The gripper of a small robot arm must come off its wrist with two screws. A pair of these parts, one on each side of the gripper's plate, makes the joint.

- The wrist ends in a flat turning disc of 22 mm with M2 threads 8.84 mm from its axis. Each part uses one of them.
- The gripper's plate is 3 mm thick and 18 mm wide. It stands square on the disc, centred on the axis.
- Two M3 screws pass through both parts and the plate, 9.5 mm from the disc and 4.5 mm to each side of the axis.
- The wrist servo can stall at 0.92 N m about the axis.
- If the arm stalls with the gripper's tip blocked, the joint is bent with 0.9 N m.
- Screw heads: 4 mm for M2, 5.6 mm for M3.
- 800 a year.

Two flat faces at a right angle call for one bend in sheet. I use 2 mm 5052-H32, laser cut and folded to a 2 mm inner radius.

One leg lies on the plate and is 14 mm long. The other stands 11.5 mm high on the disc. Both are 18 mm wide, to match the plate. The M2 hole sits 8.84 − 1.5 = 7.34 mm from the plate's face, so a screw in each part puts the pair 17.7 mm apart. At stall each M2 screw carries 0.92 / 0.0177 = 52 N across it. Bending tips the plate over the edge of its end, 1.5 mm past the axis, so the screw on the other side is pulled with 0.9 / (0.00884 + 0.0015) = 87 N. This loads the leg with 87 × 7.3 / (18 × 2² / 6) = 53 MPa, a third of the 160 MPa that 5052-H32 bears at least before it yields.

The bend ends 4 mm from the corner. The M2 head starts at 5.3 mm and the M3 heads at 6.7 mm, so all of them sit flat. The holes are drilled after folding, because they lie near enough to the bend to be pulled out of shape.

The part in CadQuery (millimetres):

```python
"""Wrist angle. One leg lies on the gripper's plate at z = 0, the other on the wrist's disc at x = 0."""

import cadquery as cq
import math

M2_CLOSE = 2.2
M3_CLOSE = 3.2
GRID = 12.5
RING = GRID / math.sqrt(2)
SHEET = 2
BEND_R = 2
CLAW_T = 3
TAB_W = 18
TAB_H = 11.5
ANGLE_L, ANGLE_BOLTS, ANGLE_SCREW = 14, [(9.5, -4.5), (9.5, 4.5)], RING - CLAW_T / 2

result = (
    cq.Workplane("XZ")
    .polyline([(0, 0), (ANGLE_L, 0), (ANGLE_L, SHEET), (SHEET, SHEET), (SHEET, TAB_H), (0, TAB_H)])
    .close()
    .extrude(TAB_W / 2, both=True)
    # the bend
    .edges("|Y").edges(cq.selectors.NearestToPointSelector((SHEET, 0, SHEET))).fillet(BEND_R)
    .edges("|Y").edges(cq.selectors.NearestToPointSelector((0, 0, 0))).fillet(BEND_R + SHEET)
    # the outer corners of the two legs
    .edges("|Z and >X").fillet(3)
    .edges("|X and >Z").fillet(5)
    # the bolts in the flat leg, and the screw in the leg on the disc
    .copyWorkplane(cq.Workplane("XY", origin=(0, 0, SHEET)))
    .pushPoints(ANGLE_BOLTS)
    .hole(M3_CLOSE, SHEET)
    .copyWorkplane(cq.Workplane("YZ", origin=(SHEET, 0, 0)))
    .pushPoints([(0, ANGLE_SCREW)])
    .hole(M2_CLOSE, SHEET)
)
```
